A toy aircraft of 0.1 kg rolls on three small wheels, each in its own leg under a foam body. One leg design serves all three places. 300,000 a year.

Datum: the floor, under the wheel's axle; x aft.
- The wheel is 11.5 mm in diameter. Its hub is 2.6 mm wide and turns freely on a steel axle, 1.5 x 6 mm and knurled at one end, that the leg holds. The axle is 5.75 mm above the floor.
- The foam's seat is 24 mm above the floor, with at least 12 mm of foam over it.
- At two of the places a rotor duct's wall passes 4.2 mm ahead of the axle. Foam near it must not be cut thin.
- In a 1 m drop the whole aircraft may land on one leg, also sideways. The leg must not come out as a loose part.
- Every gram counts.

The leg has to spread a landing into soft foam, so I give it a broad head, 6.6 x 12 mm, under the seat. It is ABS, injection moulded, and hollowed from above to 1.2 mm walls to save weight. The hollow opens toward the foam, so less than half of the head's 79 mm² presses on it; the glued sides of the channel described below, about 260 mm², must carry the rest.

Above the seat a thin channel reaches 8 mm into the foam, where it is glued. It stands only on the rear and side walls of the head. Its open side faces the duct, and its front edge stays about 4 mm from the duct's wall, so the foam there remains whole. The channel's shape resists being tipped both ways.

Two cheeks, 1.9 mm thick and 4.8 mm wide, hold the axle. They leave nearly 0.2 mm on each side of the hub, and the head clears the wheel by 0.9 mm. The eyes are 1.48 mm for the 1.5 mm axle, with a lead-in outside, so it is pushed in. A moulded eye can vary by more than this 0.02 mm, so it is the axle's knurl that fixes it; a plain axle won't do. Shallow flutes lighten the cheeks. Whether the glue holds in the drop is to be tested.

CAD program (build123d, mm):

```python
"""Leg."""

import functools
from build123d import *

WHEEL_D = 11.5
AXLE_D = 1.5
AXLE_Z = WHEEL_D / 2
AXLE_PRESS = 0.02
LEG_HEAD = (6.6, 12, 12.4, 24)  # length, width, underside, seat
LEG_WALL = 1.2
LEG_TAB = (3.6, 8)  # length of its flanges, and height
LEG_SLOT, CHEEK_FLUTE = (1.4, 14, 19), (2.2, 0.4)  # width, foot and top; width and depth
CHEEK = (4.8, 1.5, 3.4, 3.7)  # width, inner and outer face, lower end


def pair(shape):
    return [shape, shape.mirror(Plane.XZ)]


def outline(points, radii=None):
    """A flat face through points, anticlockwise, with rounded corners."""
    face = Face(Wire.make_polygon([(*p, 0) for p in points]))
    face = face if face.normal_at().Z > 0 else Face(Wire.make_polygon([(*p, 0) for p in points[::-1]]))
    for point, radius in zip(points, radii or []):
        if radius:
            face = face.fillet_2d(radius, [face.vertices().sort_by_distance((*point, 0))[0]])
    return face


def oblong(x0, x1, y0, y1, radius=0):
    return outline([(x0, y0), (x1, y0), (x1, y1), (x0, y1)], [radius] * 4)


def prism(face, z0, z1, draft=0):
    """A face drawn from height z0 to z1; with draft it narrows on the way."""
    face = face.translate((0, 0, z0))
    if not draft:
        return Solid.extrude(face, (0, 0, z1 - z0))
    straight = Solid.extrude(face, (0, 0, z1 - z0))
    walls = [f for f in straight.faces() if abs(f.normal_at().Z) < 0.5]
    return straight.draft(walls, Plane((0, 0, z0), z_dir=(0, 0, z1 - z0)), draft)


def turned(profile, x=0, y=0):
    """A round solid about an upright axis, from (radius, z) points."""
    closed = [(0, profile[0][1])] * bool(profile[0][0]) + list(profile) + [(0, profile[-1][1])] * bool(profile[-1][0])
    return Solid.revolve(Face(Wire.make_polygon([(r, 0, z) for r, z in closed])), 360, Axis.Z).translate((x, y, 0))


def along_x(points, x0, x1):
    """A section of (y, z) points drawn along X."""
    return Solid.extrude(Face(Wire.make_polygon([(x0, y, z) for y, z in points])), (x1 - x0, 0, 0))


def along_y(points, y0, y1):
    """A section of (x, z) points drawn along Y."""
    return Solid.extrude(Face(Wire.make_polygon([(x, y0, z) for x, z in points])), (0, y1 - y0, 0))


def leg_tab(play=0):
    """A channel that stands on the rear and side walls of the head, and is glued into the foam."""
    length, width, _, seat = LEG_HEAD
    flange, height = LEG_TAB
    rear, half, top = length / 2, width / 2, seat + height + 3 * play
    plan = outline([(rear - flange - play, -half - play), (rear + play, -half - play), (rear + play, half + play), (rear - flange - play, half + play)], [0, 0.8, 0.8, 0])
    inside = oblong(-rear, rear - LEG_WALL - play, LEG_WALL + play - half, half - LEG_WALL - play)
    return prism(plan, seat, top, 0.6).cut(prism(inside, seat, top, -0.6))


def leg_room():
    length, width, under, seat = LEG_HEAD
    return prism(oblong(LEG_WALL - length / 2, length / 2 - LEG_WALL, LEG_WALL - width / 2, width / 2 - LEG_WALL), seat, under + LEG_WALL, 0.6)


def leg_side():
    """What is sunk into a leg from its right side: the axle's eye with its lead-in, the flute of the cheek and the slot in the head."""
    _, width, under, _ = LEG_HEAD
    _, inner, outer, _ = CHEEK
    (flute_w, depth), (slot_w, foot, top), radius = CHEEK_FLUTE, LEG_SLOT, (AXLE_D - AXLE_PRESS) / 2
    eye = turned([(radius, inner - 0.3), (radius, outer - depth - 0.25), (radius + 0.15, outer - depth), (radius + 0.15, width)]).translate((0, -AXLE_Z, 0))
    flute = prism(oblong(-flute_w / 2, flute_w / 2, 0.4 - under, flute_w / 2 - AXLE_Z, flute_w / 2 - 0.05), outer - depth, width)
    slot = prism(oblong(-slot_w / 2, slot_w / 2, -top, -foot, 0.4), width / 2 - LEG_WALL - 0.3, width)
    return [shape.rotate(Axis.X, -90) for shape in (eye, flute, slot)]


@functools.cache
def make_leg():
    length, width, under, seat = LEG_HEAD
    cheek_w, inner, outer, end = CHEEK
    cheek = along_y([(-cheek_w / 2, under), (0.15 - cheek_w / 2, end + 1), (1.1 - cheek_w / 2, end), (cheek_w / 2 - 1.1, end), (cheek_w / 2 - 0.15, end + 1), (cheek_w / 2, under)], 0, outer + 1)
    cheek &= along_x([(inner - 0.1, under), (inner, end), (outer, end), (outer + 0.1, under)], -cheek_w, cheek_w)
    with BuildPart() as leg:
        add(prism(oblong(-length / 2, length / 2, -width / 2, width / 2, 0.8), seat, under, 0.6))
        add(pair(cheek))
        add(leg_room(), mode=Mode.SUBTRACT)
        add([side for shape in leg_side() for side in pair(shape)], mode=Mode.SUBTRACT)
        add(leg_tab())
    return leg.part


result = make_leg()
```
